Cover for the cell bay in a toy's remote control. Children must not open it without a tool, and its screw must never come loose from it.

Datum: the bay's centre, on the outer surface; u runs along the cells, v across, depth inward. The opening is 49.6 × 22.4 mm. Round it lies a rebate 1.6 mm deep, u ±25.7, v -12.1 to 11.35. Two slots at u ±11, 6.4 mm wide, reach under the edge at v = 11.2 by 1.9 mm, from depth 1.7 down. The M2.5 screw, 8 mm long with a 1.8 mm neck under its head, goes in at u 5, v -14.9, where a recess has its floor at depth 3.4.

Two AAA cells lie at v ±5.5, their tops at depth 2.25. Contacts at both ends reach up to depth 3.4. Expect prying at the corners with 10 N, and falls. 100,000 a year.

The cover matches the white shell, so it is moulded ABS, 1.6 mm thick, filling the rebate with about 0.2 mm all round.

Two hooks, 6 mm wide, go under the edge at v = 11.2. A sunk ear on the other edge takes the screw. Its hole is 2.1 mm, smaller than the 2.5 mm thread but larger than the 1.8 mm neck. The screw is driven through once and then stays.

One screw off the middle leaves the far corner weak. A rib along that edge reaches depth 4.2, and another runs between the cells to depth 5.2, both 46 mm long. I still expect a corner to lift about 2.5 mm under 10 N, so the safety test must judge it.

Low cross ribs stop just above the cells and keep them down in a fall. End ribs cover the contacts' edges. Once the screw is undone, its head serves to lift the ear's edge out of the rebate. Three shallow grooves then help a finger to draw the hooks out.

The model, in CadQuery:

```python
"""Handset door. x is u, y is v, and z points outward from the outer surface, so depths are negative."""

import cadquery as cq

WALL = 1.6
DRAFT = 1.0
RIB_DRAFT = 0.6
CELL_D = 10.3
CELL_PITCH = 11
CELL_W = -7.5
CRADLE_U = 16
BAY_L = 49.6
BAY_DEPTH = 13
LEDGE = 0.9
HOOK_U = 11
EAR_U = 5
EAR_V = 3.7
EAR_SEAT = -3.4
DOOR_RIB_L, DOOR_RIB_T, DOOR_RIB_W, EDGE_RIB_W, EDGE_RIB_IN = 46, 1.1, -5.2, -4.2, 0.85  # a door's ribs between the cells and along the screw's edge
CONTACT_W = 9.6
EAR_T = 1.4
EAR_HOLE = 2.1


def bay_half(cells):
    return cells * CELL_PITCH / 2 + 0.2


def rounded_rect(u0, u1, v0, v1, r, corners=None):
    """A rectangle with the selected corners rounded, or all of them."""
    return (
        cq.Sketch()
        .polygon([(u0, v0), (u1, v0), (u1, v1), (u0, v1), (u0, v0)])
        .vertices(corners)
        .fillet(r)
    )


def make_handset_door():
    half = bay_half(2)
    edge_u = BAY_L / 2 + LEDGE - 0.2
    edge_v = 0.2 - half - LEDGE
    inside = cq.Workplane("XY", origin=(0, 0, -WALL))

    lid = inside.placeSketch(rounded_rect(-edge_u, edge_u, edge_v, half - 0.05, 0.6)).extrude(WALL, taper=DRAFT)

    hook = (
        cq.Workplane("YZ")
        .polyline([
            (half - 1.5, -WALL),
            (half - 0.05, -WALL),
            (half - 0.05, -WALL - 0.2),
            (half + 1.6, -WALL - 0.2),
            (half + 1.6, -3.1),
            (half - 1.5, -3.1),
        ])
        .close()
        .extrude(3, both=True)
    )
    lid = lid.union(hook.translate((HOOK_U, 0, 0))).union(hook.translate((-HOOK_U, 0, 0)))

    # keeps the cells down
    lid = lid.union(
        inside.pushPoints([(CRADLE_U + 2, 0), (-CRADLE_U - 2, 0)])
        .rect(1, 2 * half - 4)
        .extrude(CELL_W + CELL_D / 2 + 0.15 + WALL)
    )
    # covers the contacts' edges
    lid = lid.union(
        inside.pushPoints([(BAY_L / 2 - 0.6, 0), (0.6 - BAY_L / 2, 0)])
        .rect(1.1, 2 * half - 3)
        .extrude(CONTACT_W - BAY_DEPTH + 0.05 + WALL)
    )
    # stiffen the corners against prying
    for v, w in [(EDGE_RIB_IN - half, EDGE_RIB_W), (0, DOOR_RIB_W)]:
        lid = lid.union(
            inside.pushPoints([(0, v)]).rect(DOOR_RIB_L, DOOR_RIB_T).extrude(w + WALL, taper=RIB_DRAFT)
        )

    # the screw's ear
    lid = lid.union(
        inside.pushPoints([(EAR_U, (edge_v + 0.5 - half) / 2)])
        .rect(6, 0.5 - half - edge_v)
        .extrude(EAR_SEAT + WALL)
    )
    lid = lid.union(
        cq.Workplane("XY", origin=(0, 0, EAR_SEAT))
        .placeSketch(rounded_rect(EAR_U - 3, EAR_U + 3, -half - EAR_V - 2.8, 0.5 - half, 1.5, "<Y"))
        .extrude(EAR_T)
    )
    lid = (
        lid.copyWorkplane(cq.Workplane("XY", origin=(0, 0, EAR_SEAT + EAR_T)))
        .pushPoints([(EAR_U, -half - EAR_V)])
        .cskHole(EAR_HOLE, EAR_HOLE + 2 * 0.3, 90)
    )

    # finger grooves
    return (
        lid.copyWorkplane(cq.Workplane("XY"))
        .pushPoints([(-4, 2.5 - half + 2 * k) for k in range(3)])
        .rect(12, 1)
        .cutBlind(-0.3, taper=20)
    )


result = make_handset_door()
```
